Each polypropylene air head of a chemical pump has a spare port in its end face. Design the plug that keeps it shut until a user needs it.

Port, with depths from the end face:
- G1/4 parallel thread, tapped 11.5 mm deep, with a 90° countersink to Ø15 at the mouth
- Ø11.9 bore down to a flat floor at 14 mm
- Ø6 hole from the middle of the floor into the air space

Requirements:
- Hold air at 7 bar, falling to 4 bar with the pump's liquid at 60 °C and 2 bar at 100 °C
- Seal without a separate washer or sealant
- Go in and come out from the front with a common hand tool
- Withstand acid vapour outside; no exposed metal
- Leave the head's floor unmarked, as the port will be used again; polypropylene yields at about 30 MPa
- 600 a year

With no washer allowed, the plug itself has to be the seal. I turn it from PTFE, which stands acid vapour and yields at 10 to 14 MPa, so its nose gives way before the polypropylene floor does.

The nose is 9 mm across and lands round the 6 mm hole on a ring of π/4 x (9² - 6²) = 35 mm². Covering the whole floor would spread the same tightening force over 83 mm². The plug's thread ends 9.5 mm below the face and the port is tapped to 11.5, so the nose lands with 2 mm of thread to spare. At 14 mm long, the plug ends flush.

A milled slot, 2 mm wide and 2.5 deep, takes a flat screwdriver. PTFE creeps under load, and faster when hot, so the nose loses some of its grip: tighten the plug again after the first hot run, with the pump cold and its air shut off and vented.  If air reached the whole thread, it would push with 0.7 x π/4 x 13.2² = 96 N. On the 6 mm of full thread below the slot, that adds 96/(π x 13.2 x 6/2) = 0.8 MPa of shear.

The part in build123d (millimetres):

```python
"""Blanking plug. The nose's tip is on z = 0, on the port's floor; the slotted end, at z = 14, is flush with the head's end face."""

from build123d import *

SPARE_THREAD = (13.2, 1.337)  # G1/4, parallel: its plug seals on the port's floor
SLOT_W, SLOT_DEPTH = 2, 2.5
BLANK_L, BLANK_NOSE_D, BLANK_NOSE_L = 14, 9, 4.5


def rod(d, z0, z1):
    return Solid.make_cylinder(d / 2, z1 - z0, Plane.XY.offset(z0))


def rims(part, d, *heights):
    """The circular edges of diameter d at these heights."""
    return [e for e in part.edges().filter_by(GeomType.CIRCLE)
            if abs(2 * e.radius - d) < 1e-3 and any(abs(e.arc_center.Z - z) < 1e-3 for z in heights)]


with BuildPart() as p:
    add([rod(BLANK_NOSE_D, 0, BLANK_NOSE_L), rod(SPARE_THREAD[0], BLANK_NOSE_L, BLANK_L)])
    chamfer(rims(p, SPARE_THREAD[0], BLANK_NOSE_L), 1)
    with Locations((0, 0, BLANK_L)):
        Box(SLOT_W, 2 * SPARE_THREAD[0], 2 * SLOT_DEPTH, mode=Mode.SUBTRACT)

result = p.part
```
